Needed 150 times a year: the shell over the moving stage of a benchtop wafer prober, used at 18–28 °C, which must bear a 50 N hand. Measured from the floor under its front left corner, it stands in the base's rebate at z 35, 622 mm deep, with M3 holes behind at x 50, 210, 370, and on pillars, tops at z 138, at (492,290), (470,406), (100,514), (320,514); a console adjoins along x 455 in front, 505 at y 146–431 and 420 behind. Through it pass 25.4 mm posts at (40,106), (40,356), (495,231), a column up to 151 mm wide at x 202, y 502–582, and a 56 mm tower, whose axis covers x 129–275, y 158–304 and runs to (402,158) and whose base, at z 131, needs 25 mm of finger room above; it carries an inker box at (348,569), an air manifold at (118,548) and two jacks behind.

The tower's base reaches 131 mm and a finger needs 25 mm above it, so the top's underside lies at 156 mm. At 150 a year a steel injection mould for a shell 622 mm deep would cost too much per piece, so I cast it in polyurethane with 5 mm walls. Front, left and rear walls lean in by 11.5°, 1° and 13°, which lets the shell leave its mould upward.

One opening with 63 mm corners follows the tower's path, at least 30 mm clear of it. The posts get 31 mm holes and the column 1.5 mm all round, so the shell touches neither.

Toward the console no wall reaches the base. A wall 27 mm deep along that edge, ribs, and four bosses on the pillars stiffen the top instead. I expect it to sink about 2 mm under the hand, which is still to be tested.

The rear screws pass slots 4.6 mm long, which allow 0.8 mm each way for uneven shrinkage.

The model, in FreeCAD:

```python
"""Cover."""

import math
import FreeCAD as App
import Part
from FreeCAD import Vector


def grid(us, vs):
    return [(u, v) for u in us for v in vs]


CLEAR = {2.5: 2.9, 3: 3.4, 4: 4.5, 5: 5.5, 6: 6.6, 8: 9}
REAR_RIBS = (100, 320, 468)
WALL, DEPTH, EDGE_R = 5, 622, 2.5
COVER_BOTTOM, COVER_TOP = 35, 161
LIP_W, LIP_H = 2.5, 7
FRONT_LEAN, LEFT_LEAN, COVER_REAR_LEAN = 11.5, 1, 13
SEAM = [(455, -10), (455, 27), (505, 146), (505, 431), (420, 431), (420, 640)]
SEAM_GAP = 2.5
OPENING, OPENING_R = [(68, 99), (557, 99), (300, 366), (68, 366)], 63
POST_HOLE = 31
SEAM_WALL_Z = 134
COVER_RIB_Z = 140
COVER_PILLARS, COVER_PILLAR_Z, COVER_BOSS = [(492, 290), (470, 406), *grid(REAR_RIBS[:2], (514,))], (28, 138), 18  # they stand where the stage doesn't run
CROSS_RIB_Y = COVER_PILLARS[1][1]
COVER_RIBS = [[(0, CROSS_RIB_Y), (SEAM[2][0], CROSS_RIB_Y)], [(492, 231), (REAR_RIBS[1], CROSS_RIB_Y)], [COVER_PILLARS[0], (463, 261)],
              *[grid((x,), (CROSS_RIB_Y, DEPTH)) for x in REAR_RIBS[:2]]]
COVER_SCREWS, COVER_SCREW_Z = (50, 210, 370), 38.5
COVER_SLOT = (4.6, 3.6)  # the screws' slots take up the scatter of the cover's shrinkage
SHOULDER = COVER_BOTTOM + LIP_H
FRONT = App.Placement(Vector(0, LIP_W, SHOULDER), App.Rotation(Vector(1, 0, 0), 90 - FRONT_LEAN))
LEFT = App.Placement(Vector(LIP_W, 0, SHOULDER), App.Rotation(Vector(0, 1, 0), LEFT_LEAN - 90))
COVER_REAR = App.Placement(Vector(0, DEPTH - LIP_W, SHOULDER), App.Rotation(Vector(1, 0, 0), COVER_REAR_LEAN - 90))  # its y points down the wall
CHUCK_JACKS = grid((376, 402), (-92,))
CHUCK_JACK_D = 12
BORE_AT = (202, 231)
POSTS = [(40, 106), (40, 356), (495, 231)]
COLUMN_REAR, COLUMN_FRONT, ARM_HALF, NOSE_Y, NOSE_HALF = 568, 502, 73.5, 395, 29
COLUMN_HEEL = 583
INKER_X = (282, 414)
INKER_SCREWS = grid((289, 407), (574,))
MANIFOLD_SCREWS, MANIFOLD_PORTS = grid((118,), (526, 571)), grid((118,), (542, 560))


def polygon(points):
    return Part.Face(Part.makePolygon([Vector(x, y, 0) for x, y in [*points, points[0]]]))


def pull(face, start, end):
    """Extrudes a face in the XY plane from start to end along z."""
    return face.translated(Vector(0, 0, start)).extrude(Vector(0, 0, end - start))


def prism(points, start, end, r=0):
    solid = pull(polygon(points), start, end)
    if r:
        solid = solid.makeFillet(r, [e for e in solid.Edges if e.BoundBox.ZLength > 1])
    return solid


def corners(u0, u1, v0, v1):
    return [(u0, v0), (u1, v0), (u1, v1), (u0, v1)]


def rods(points, d, start, end):
    return [Part.makeCylinder(d / 2, end - start, Vector(x, y, start)) for x, y in points]


def inset(sizes, by):
    return sizes[0] + by, sizes[1] - by, sizes[2] + by, sizes[3] - by


def beyond_seam(grow=0):
    """All that lies to the right of the seam between cover and console, with half the gap."""
    far = SEAM[0][0] + 500
    region = polygon([(far, SEAM[0][1]), (far, SEAM[-1][1]), *SEAM[::-1]])
    return region.makeOffset2D(SEAM_GAP / 2 + grow, join=2)


def column_plan(x, front, rear):
    half = lambda y: NOSE_HALF + (ARM_HALF - NOSE_HALF) * (y - NOSE_Y) / (COLUMN_REAR - NOSE_Y)
    return [(x - half(front), front), (x + half(front), front), (x + half(rear), rear), (x - half(rear), rear)]


def cover_body(t):
    """The cover's outer form above its lip (t = 0) or the room inside it (t = WALL)."""
    body = Part.makeBox(540 - t, DEPTH, COVER_TOP - t - SHOULDER, Vector(0, 0, SHOULDER))
    for wall in (FRONT, LEFT, COVER_REAR):
        outside = Part.makeBox(2000, 2000, 1000, Vector(-1000, -1000, -t))
        outside.Placement = wall
        body = body.cut(outside)
    if not t:
        body = body.makeFillet(EDGE_R, [e for e in body.Edges if e.CenterOfMass.z > SHOULDER + 1])
    return body


def web(a, b):
    """A rib from a to b."""
    box = Part.makeBox(math.dist(a, b), WALL, COVER_TOP - COVER_RIB_Z, Vector(0, -WALL / 2, 0))
    angle = math.degrees(math.atan2(b[1] - a[1], b[0] - a[0]))
    return box.rotated(Vector(0, 0, 0), Vector(0, 0, 1), angle).translated(Vector(a[0], a[1], COVER_RIB_Z))


def cover_ribs():
    """The wall along the seam, which passes round the right post, the ribs, and the bosses that lie on the pillars."""
    seam = pull(beyond_seam(WALL), SEAM_WALL_Z, COVER_TOP)
    return seam.multiFuse([
        *rods(POSTS[2:], POST_HOLE + 2 * WALL, SEAM_WALL_Z, COVER_TOP),
        *[web(a, b) for a, b in COVER_RIBS],
        *rods(COVER_PILLARS, COVER_BOSS, COVER_PILLAR_Z[1], COVER_TOP),
    ])


def slot(x, z):
    """A screw's slot, from the rear face inwards."""
    r = COVER_SLOT[1] / 2
    s = COVER_SLOT[0] / 2 - r
    at = lambda u, v: Vector(x + u, DEPTH, z + v)
    outline = Part.Wire([
        Part.LineSegment(at(-s, -r), at(s, -r)).toShape(),
        Part.Arc(at(s, -r), at(s + r, 0), at(s, r)).toShape(),
        Part.LineSegment(at(s, r), at(-s, r)).toShape(),
        Part.Arc(at(-s, r), at(-s - r, 0), at(-s, -r)).toShape(),
    ])
    return Part.Face(outline).extrude(Vector(0, -10, 0))


def cored_hole(at, d, wall):
    """A hole through a slanting wall, along a draw of the mould. The frame's z points out of the wall."""
    middle = wall.multVec(Vector(at[0], at[1], -WALL / 2))
    return Part.makeCylinder(d / 2, 2.5 * WALL, middle - Vector(0, WALL, 0), Vector(0, 1, 0))


room = cover_body(WALL).cut(cover_ribs())

cover = prism(corners(0, 540, 0, DEPTH), COVER_BOTTOM, SHOULDER, r=EDGE_R + 1)
cover = cover.makeFillet(2, [e for e in cover.Edges if e.CenterOfMass.z > SHOULDER - 0.01])
cover = cover.fuse(cover_body(0)).removeSplitter()
cover = cover.cut(room)
cover = cover.cut(prism(corners(*inset((0, 540, 0, DEPTH), LIP_W + WALL - 0.5)), COVER_BOTTOM, SHOULDER))
cover = cover.cut(pull(beyond_seam(), 0, COVER_TOP))

top = (COVER_TOP - WALL - 1, COVER_TOP)
cuts = [
    prism(OPENING, *top, r=OPENING_R),
    prism(column_plan(BORE_AT[0], COLUMN_FRONT - 1.5, COLUMN_HEEL), *top, r=3),
    *rods(POSTS, POST_HOLE, SEAM_WALL_Z, COVER_TOP),
    # Screws and lines of inker box and air manifold
    *rods(INKER_SCREWS, CLEAR[3], *top),
    *rods(MANIFOLD_SCREWS, CLEAR[4], *top),
    *rods(MANIFOLD_PORTS, 11, *top),
    *rods([(sum(INKER_X) / 2, INKER_SCREWS[0][1] - 2)], 22, *top),
    *[slot(x, COVER_SCREW_Z) for x in COVER_SCREWS],
    *[cored_hole(at, CHUCK_JACK_D + 1.2, COVER_REAR) for at in CHUCK_JACKS],
]
for tool in cuts:
    cover = cover.cut(tool)

result = cover.removeSplitter()
Part.show(result)
```
